- Joins a landing leg to a skid on a spraying aircraft.
- Both are 32 mm tubes. Datum: the skid's axis, which is level and passes right through.
- The leg stands square to the skid. Its end is 19 mm from the datum.
- The leg leans 18 degrees sideways, about the skid's axis.
- A hard landing puts 960 N straight up into the joint.
- The skid stays in place for good; the leg must come out for service.
- Mud, water, farm chemicals, 0 to 40 °C.
- 160 a year.

The lean needs no angle in the part: a square tee simply turns on the skid before it is bonded. I print it in PA12 powder, which stands mud and chemicals. At 160 a year a mould with two crossing cores would be hard to justify.

Both bores are 32.2 mm. Powder printing holds that only to about 0.3 mm, so a bore may come out at 31.9 mm and refuse its tube. I therefore have both bores gauged after printing and any tight one machined to 32.2 mm before assembly, the leg's right down to its floor. The skid barrel is 43 mm across and 44 mm long, and the leg socket 41 mm across, which leaves walls of 5.4 and 4.4 mm. The leg enters 91 mm deep, nearly three diameters, so the 297 N side load does not rock it. Its end bears on a 2.9 mm floor backed by the skid tube.

For service the leg is clamped. A 2 mm slit opens the socket's upper 65 mm, and one M4 bolt through two ears closes it. Below the slit the socket stays a whole ring.

The model, in build123d:

```python
"""Foot tee."""

from build123d import *

SLIT_W = 2
LEG_D = 32
TEE_D = 42
FOOT_TEE_W = 44
FOOT_TEE_H = 110
LEG_START = 19
CLEAR = {3: 3.4, 4: 4.5, 5: 5.5, 6: 6.6, 8: 9}
UP = (Align.CENTER, Align.CENTER, Align.MIN)
CUT = Mode.SUBTRACT


def level(z):
    return Plane.XY.offset(z)


def across(x):
    """The plane at x, on which a sketch is drawn in y and z."""
    return Plane.YZ.offset(x)


def rod(d, a, b, mode=Mode.ADD):
    a, b = Vector(a), Vector(b)
    with Locations(Plane(a, z_dir=b - a)):
        Cylinder(d / 2, (b - a).length, align=UP, mode=mode)


def hole(d, a, b):
    rod(d, a, b, CUT)


def outline(points, r=0):
    """A polygon whose corners are rounded by r, or by a point's third number."""
    with BuildSketch() as shape:
        Polygon(*[p[:2] for p in points], align=None)
        for p in points:
            if radius := p[2] if len(p) > 2 else r:
                fillet(shape.vertices().sort_by_distance((p[0], p[1], 0))[0], radius)
    return shape.sketch


def prism(plane, points, depth, r=0, mode=Mode.ADD):
    extrude(plane * outline(points, r), depth, dir=plane.z_dir, mode=mode)


def block(xs, ys, zs, r=0, mode=Mode.ADD):
    """A box between two x, two y and two z, its upright edges rounded by r."""
    (x0, x1), (y0, y1), (z0, z1) = sorted(xs), sorted(ys), sorted(zs)
    prism(level(z0), [(x0, y0), (x1, y0), (x1, y1), (x0, y1)], z1 - z0, r, mode)


def span(size):
    return -size / 2, size / 2


TEE_EAR_Y, TEE_EAR_W = -TEE_D / 2 - 5, 16


def tee_pinch(z, slit):
    """Ears, slit and bolt hole of a tee's clamp on the leg."""
    prism(across(-TEE_EAR_W / 2), [(-TEE_D / 2 + 3, z - 9), (TEE_EAR_Y - 6, z - 9, 5), (TEE_EAR_Y - 6, z + 9, 5), (-TEE_D / 2 + 3, z + 9)], TEE_EAR_W)
    block(span(SLIT_W), (-TEE_D, 0), slit, mode=CUT)
    hole(CLEAR[4], (-TEE_EAR_W, TEE_EAR_Y, z), (TEE_EAR_W, TEE_EAR_Y, z))


with BuildPart() as part:
    rod(TEE_D + 1, (-FOOT_TEE_W / 2, 0, 0), (FOOT_TEE_W / 2, 0, 0))
    rod(TEE_D - 1, (0, 0, 0), (0, 0, FOOT_TEE_H))
    # Both bores are gauged after printing; a tight one is machined to this size, the leg's down to its floor
    hole(LEG_D + 0.2, (-FOOT_TEE_W, 0, 0), (FOOT_TEE_W, 0, 0))
    hole(LEG_D + 0.2, (0, 0, LEG_START), (0, 0, FOOT_TEE_H))
    tee_pinch(FOOT_TEE_H - 14, (45, FOOT_TEE_H))

result = part.part
```
